A wafer cleaner has two cassette stations at its front. Each hangs on a port plate, with a frame post on either side of the opening.

From the port's centre line (x), the base rail's top (z) and the frame's front face:

- The post joins the base rail to a header rail 1236 mm above it. Both are 50 mm deep.
- Port plate: reaches to x = 240. M8 screws at x = 217, z = 1187 and 1215, with 53 mm of thread behind the plate.
- Front panel: begins at x = 242. M4 screws at x = 280, z = 310 and 1090.
- A shutter moves in guides behind the plate, out to x = 187.
- At the machine's right end, a side panel lies at x = 290. M4 screws 24.5 mm behind the front, z = 100 and 900.
- Station with full cassette: about 56 kg (estimate), 200 mm in front. The plate's lower screws are at z = -78.
- 48 a year, used on left and right.

Plate and panel meet at x = 240 to 242, and both need something to be screwed to. So the post spans x = 190 to 290. A 50 mm tube would end at 240 and miss the panel. The inner face leaves 3 mm to the shutter's guides.

Strength hardly matters. The station pulls at the upper screws with 550 N x 200 mm / 1265 mm = 87 N, shared by two posts.

I saw it from 304 box tube, 100 x 50 x 4 mm, drill and tap it, and weld it between the rails. Nuts inside a closed tube can't be held, so the M8 threads go through both walls. The screws' 53 mm reach the rear one, which gives 2 x 4 mm of thread. The two threads lie 42 mm apart and must follow one helix, or the screw jams at the rear wall. So both are cut in one stroke, on a machine that ties the feed to the spindle's turns, by a tap with a 6 mm shank that reaches 60 mm.

The front holes are symmetrical about the post's middle: M8 at 27 and 73 mm, M4 at 10 and 90. One drilled post therefore fits either side of a port. The side panel's two holes are used only at the machine's right end, and are spare elsewhere.

The part in OpenSCAD (millimetres):

```openscad
// Port post, from its lower front left corner. That lies at x = 190 from the port's
// centre line, or at x = -290 for the post on the port's left.
// The levels and rows below are heights over the floor, 150 under the base rail's top;
// SIDE_SCREW_Y counts from the front panels' outer face.

$fn = 96;

// The two places that lie half to each side.
function both(half, about = 0) = [about - half, about + half];

SKIN = 1.5;
TUBE = 50;
BASE_Z = 100;
BASE_TOP = BASE_Z + TUBE;
HEADER_Z = 1386;
PORT_POST_W = 100;
PORT_GAP = 380;
PORT_BOLT_X = 217;  // from the middle of the port
PORT_BOLT_Z = [1337, 1365];
PANEL_SCREW_X = 280;  // from the middle of the port
LOWER_ROWS = [460, 1240];
SIDE_ROWS = [250, 1050];
SIDE_SCREW_Y = 26;
PORT_POST_L = HEADER_Z - BASE_TOP;
WALL = 4;
eps = 1;

module rounded(size, r) {
    offset(r) offset(delta = -r) square(size);
}

// A sawn length of box tube from its lowest corner.
module member(wide, high, length, wall) {
    difference() {
        linear_extrude(length) rounded([wide, high], wall + 1);
        translate([wall, wall, -eps])
            linear_extrude(length + 2 * eps)
                rounded([wide - 2 * wall, high - 2 * wall], 1);
    }
}

module port_post() {
    difference() {
        member(PORT_POST_W, TUBE, PORT_POST_L, WALL);

        // front panels, M4
        for (x = both(PANEL_SCREW_X - PORT_GAP / 2 - PORT_POST_W / 2, PORT_POST_W / 2), z = LOWER_ROWS)
            translate([x, 0, z - BASE_TOP])
                rotate([90, 0, 0])
                    cylinder(d = 4, h = 2 * (WALL + 1), center = true);

        // side panel, M4
        for (z = SIDE_ROWS)
            translate([PORT_POST_W, SIDE_SCREW_Y - SKIN, z - BASE_TOP])
                rotate([0, 90, 0])
                    cylinder(d = 4, h = 2 * (WALL + 1), center = true);

        // port, M8 through both walls
        for (x = both(PORT_POST_W / 2 - (PORT_BOLT_X - PORT_GAP / 2), PORT_POST_W / 2), z = PORT_BOLT_Z)
            translate([x, TUBE / 2, z - BASE_TOP])
                rotate([90, 0, 0])
                    cylinder(d = 8, h = TUBE + 2 * eps, center = true);
    }
}

port_post();
```
